Two of the four feet under a fan plate need a firm base on a painted steel tray only 1 mm thick.

Datum: the first of two 3.3 mm holes in the tray. The second is 60 mm along. The feet are M5 standoffs, 12 mm tall, that press into 7.1 mm holes. They stand 6 mm to one side of the line of holes, one 12 mm before the datum and the other 36 mm beyond it. The tray's rim rises 20 mm from the line, on the same side as the feet.

The tray hangs upright with the line of holes vertical. Fan and plate weigh about 11 N, of which these feet take half, at up to 75 mm out from the tray. The fan turns at 40 Hz without a break. Fixings behind the tray may stand no more than 1.5 mm high. We need 4,000 a year.

A foot on its own bends thin sheet more easily, so both feet share one flat strip that spreads their load.

It is 89 x 23 mm, laser cut from 1.5 mm galvanised DX51D, which needs no coating after cutting. It stays flat, so the spacing of the holes comes straight from the laser and no bend can shift it.

Two 3.3 mm holes take blind rivets, whose low heads suit the limit behind the tray. The weight acts along the strip: 5.5 N at 75 mm is about 410 N·mm, and over the 60 mm between rivets that is only 7 N at each. Vibration matters more than strength here.

The two 7.1 mm holes hold the pressed-in standoffs. The strip extends 10 mm past the outer foot and ends 4 mm short of the rim, clear of the tray's bend. Its corners are rounded to 2 mm.

The model, in OpenSCAD:

```openscad
// Anchor strip, with its underside on the tray at z = 0.
// The points listed below are measured from the middle of the tray. The finished
// strip has its origin on the fan's axis: the datum hole is at (-28, -90), the
// second rivet hole lies towards +x and the tray's rim towards -y.

$fn = 96;

RIVETS = [[-289, -104], [-229, -104]];
RIVET_HOLE = 3.3;
FAN_X = -261;
FAN_Y = -14;
ANCHOR_T = 1.5;
FEET = [[-253, -110], [-301, -110]];
ANCHOR_STRIP = [[-311, -120], [-222, -120], [-222, -97], [-311, -97]];
STANDOFF_D = 7.1;
CORNER_R = 2;

module plan() {
    difference() {
        offset(r = CORNER_R) offset(delta = -CORNER_R) polygon(ANCHOR_STRIP);
        for (p = RIVETS) translate(p) circle(d = RIVET_HOLE);
        for (p = FEET) translate(p) circle(d = STANDOFF_D);
    }
}

translate([-FAN_X, -FAN_Y, 0])
    linear_extrude(height = ANCHOR_T) plan();
```
